The glass window of a drone's zoom camera needs a frame, 400 a year. It must hold the glass, join it to the housing and keep stray light out of the lens.

Along the optical axis, measured from the housing's nose face, forward positive:
- The nose face is 32 mm in diameter with a 28 mm bore. The wall at the bore is thin, so the joint should support it.
- Window: 26 mm in diameter, 1 mm thick, put in from behind.
- Lens: 24 mm in diameter, with its front at -2.8 mm. It must not touch the glass.
- Clear opening: at least 21 mm, widening forward by at least 35° a side.
- The housing tilts in a yoke. Everything must stay within 38 mm of a centre that lies 32.8 mm behind the nose face.
- Sunlight from the side, dust, dry weather.

All of it is round and concentric, so I turn it from 6061-T6 bar and anodise it black against reflections.

A spigot of 27.94 mm, 2.2 mm long, fits the bore with 0.06 mm of play. A 31.6 mm flange lies on the nose. Both are bonded, so together they back up the thin wall at the bore.

The glass sits from behind in a pocket of 26.3 mm. Its ledge is at -0.8 mm, so the rear of the glass is at -1.8 and clears the lens by 1 mm. The opening is 23 mm, which leaves a 1.5 mm wide ring to bond the glass to.

In front, the opening widens to 28.4 mm in short 45° steps instead of one smooth cone. A smooth cone would throw low sun toward the glass as one bright ring; the steps break it up.

The flange is 1.4 mm thick with a 0.6 mm chamfer. Its outermost edge is then 37.4 mm from the tilt centre, inside the 38.

The part in OpenSCAD (millimetres):

```openscad
// Bezel.

$fn = 96;

SLIP = 0.06;
EDGE = 0.3;
RIM_BREAK = 0.6;
NOSE_D = 28;
BEZEL_D = 31.6;
BEZEL_T = 1.4;
BEZEL_L = 2.2;
WINDOW_D = 26;
WINDOW_SEAT = 0.8;
WINDOW_PLAY = 0.3;
APERTURE_D = 23;

BEZEL_STEPS = [[14.2, BEZEL_T], [13.6, 0.8], [13, 0.8], [12.4, 0.2], [12, 0.2], [APERTURE_D / 2, -0.3]]; // light baffle

module bezel() {
    nose_r = (NOSE_D - SLIP) / 2;
    rim_r = BEZEL_D / 2;
    window_r = (WINDOW_D + WINDOW_PLAY) / 2;

    rotate_extrude()
        polygon(concat(
            [
                // window seat, open at the back
                [APERTURE_D / 2, -WINDOW_SEAT],
                [window_r, -WINDOW_SEAT],
                [window_r, -BEZEL_L],
                // nose
                [nose_r - EDGE, -BEZEL_L],
                [nose_r, -BEZEL_L + EDGE],
                [nose_r, 0],
                // rim
                [rim_r, 0],
                [rim_r, BEZEL_T - RIM_BREAK],
                [rim_r - RIM_BREAK, BEZEL_T]
            ],
            BEZEL_STEPS
        ));
}

bezel();
```
